Between the motor plate and the barrel of an electric cylinder, this piece holds the ball screw's thrust bearings. Datum: motor plate face, z toward the barrel.

- Bearings: two, Ø32 × 10 each, from z 4 to 24. A retainer with a Ø32 pilot clamps them from the plate side with four M4 screws on Ø40.
- Turning inside: a Ø18 sleeve beyond the bearings.
- Barrel: 61 mm square, face at z 25, bore Ø50 H8, sealed with a 46 × 2 O-ring. Room inside it to z 32.
- Four M6 bolts on 45 × 45 mm pass from plate to barrel.
- Ø4 dowels: to the plate at (−13, 27), to the barrel at (13, 27).
- A Ø28 buffer with a Ø29.2 × 1.3 bead snaps in, its back at z 29.
- Load: 4.5 kN both ways.
- Quantity: 500 a year.

Everything here is concentric bores in a square body, so I mill it from a 6061 block and bore the bearing seat in the same part. The body is 61 mm square, like the barrel, and 25 mm long.

A spigot Ø49.96 × 7 mm centres the barrel and carries the O-ring groove. The bearing seat runs from the plate side to a shoulder at z 24. In a pull the outer ring bears on the shoulder between Ø27 and Ø32: 4,500 / 232 mm² = 19 MPa. In a push the four M4 threads take 1,125 N each, so they are 10 mm deep. They leave 2 mm of wall to the bearing seat.

The bore narrows to Ø19, which clears the Ø18 sleeve by 0.5 mm. In the end of the spigot a recess 3 mm deep, with a groove at its floor, takes the buffer's bead, so no screw or glue is needed.

CAD program (FreeCAD, mm):

```python
"""Bearing housing."""

import math
import FreeCAD as App
import Part
from FreeCAD import Vector

BREAK, LEAD_IN = 0.3, 0.5  # chamfers on edges and at seats
SLIP = 0.04
DRILL_POINT = 140
PITCH = {4: 0.7, 5: 0.8, 6: 1, 8: 1.25}
CLEAR = {4: 4.5, 5: 5.5, 6: 6.6, 8: 9}
DOWEL_D = 4
DOWEL_HOLE = 8
DOWEL_SLIP = 4.1
DOWEL_SLIP_DEPTH = 5.5


def grid(dx, dy):
    return [(-dx / 2, -dy / 2), (dx / 2, -dy / 2), (dx / 2, dy / 2), (-dx / 2, dy / 2)]


def circle_of(d, angles):
    return [(d / 2 * math.cos(math.radians(a)), d / 2 * math.sin(math.radians(a))) for a in angles]


BARREL_W = 61
BARREL_R = 9
BORE = 50
SPIGOT_L = 7
BOLTS = grid(45, 45)
HOUSING_DOWEL, PLATE_DOWEL = grid(26, 54)[2:]  # each joint of the stack is clocked at a place of its own
O_GROOVE_D = 46.8
O_GROOVE_W = 2.7
O_GROOVE_FROM = 2.3
HOUSING_L, BEARING, BEARING_FROM, ABUTMENT, RELIEF, HOUSING_BORE = 25, (12, 32, 10), 4, 27, 1.5, 19  # 7201 pair
BEARING_TO = BEARING_FROM + 2 * BEARING[2]
RETAINER_THREAD = 10
RETAINER_HOLES = circle_of(40, (0, 90, 180, 270))
REAR_BUFFER = (19, 28, 15)
BUFFER_RECESS = 3
BEAD_GROOVE = (1.6, 1.5)


def section(outline):
    """Half section through the axis, from (diameter, z) corners."""
    points = [Vector(d / 2, 0, z) for d, z in outline]
    return Part.Face(Part.makePolygon(points + points[:1]))


def turned(outline):
    return section(outline).revolve(Vector(0, 0, 0), Vector(0, 0, 1), 360)


def point_length(d):
    return d / 2 / math.tan(math.radians(DRILL_POINT / 2))


def tap_drill(m):
    return round(m - PITCH[m], 1)


def drilled_depth(m, thread):
    return thread + 3 * PITCH[m]


def hole(part, points, z, way, *steps, tip=False, mouth=BREAK):
    """Cuts stepped holes of (diameter, depth) from the face at z; way is +1 or -1 along Z."""
    outline, top = [(0, 0), (steps[0][0] + 2 * mouth, 0)], mouth
    for d, depth in steps:
        outline += [(d, top), (d, depth)]
        top = depth
    outline = [*dict.fromkeys(outline), (0, top + tip * point_length(steps[-1][0]))]
    cutter = turned([(d, z + way * h) for d, h in outline])
    for x, y in points:
        part = part.cut(cutter.translated(Vector(x, y, 0)))
    return part


def tapped(part, points, z, way, m, thread):
    return hole(part, points, z, way, (m, thread), (tap_drill(m), drilled_depth(m, thread)), tip=True, mouth=0)


def dowel_holes(part, points, z, way, pressed):
    return hole(part, points, z, way, (DOWEL_D, DOWEL_HOLE) if pressed else (DOWEL_SLIP, DOWEL_SLIP_DEPTH), tip=True)


def end_edges(part):
    """The outer rims of a plate's two faces."""
    return [e for e in part.Edges if e.BoundBox.ZLength < 0.001]


def spigot(face, way):
    """A spigot in the barrel, with its O-ring groove."""
    d, near = BORE - SLIP, SPIGOT_L - O_GROOVE_FROM - O_GROOVE_W
    outline = [(0, 0), (d, 0), (d, near), (O_GROOVE_D, near), (O_GROOVE_D, near + O_GROOVE_W), (d, near + O_GROOVE_W), (d, SPIGOT_L - LEAD_IN), (d - 2 * LEAD_IN, SPIGOT_L), (0, SPIGOT_L)]
    return turned([(d, face + way * h) for d, h in outline])


def buffer_recess(part, d, z, way):
    """With a groove at its floor for the buffer's bead."""
    return hole(part, [(0, 0)], z, way, (d, BUFFER_RECESS - BEAD_GROOVE[1]), (d + BEAD_GROOVE[0], BUFFER_RECESS), mouth=LEAD_IN)


end = HOUSING_L + SPIGOT_L
housing = Part.makeBox(BARREL_W, BARREL_W, HOUSING_L, Vector(-BARREL_W / 2, -BARREL_W / 2, 0))
housing = housing.makeFillet(BARREL_R, [e for e in housing.Edges if e.BoundBox.ZLength > HOUSING_L / 2])
housing = housing.makeChamfer(BREAK, end_edges(housing))
housing = housing.fuse(spigot(HOUSING_L, 1)).removeSplitter()
housing = hole(housing, [(0, 0)], 0, 1, (BEARING[1], BEARING_TO), (ABUTMENT, BEARING_TO + RELIEF), (HOUSING_BORE, end), mouth=LEAD_IN)
housing = buffer_recess(housing, REAR_BUFFER[1], end, -1)
housing = hole(housing, BOLTS, 0, 1, (CLEAR[6], HOUSING_L))
housing = tapped(housing, RETAINER_HOLES, 0, 1, 4, RETAINER_THREAD)
housing = dowel_holes(housing, [PLATE_DOWEL], 0, 1, True)
housing = dowel_holes(housing, [HOUSING_DOWEL], HOUSING_L, -1, True)

result = housing
Part.show(result)
```
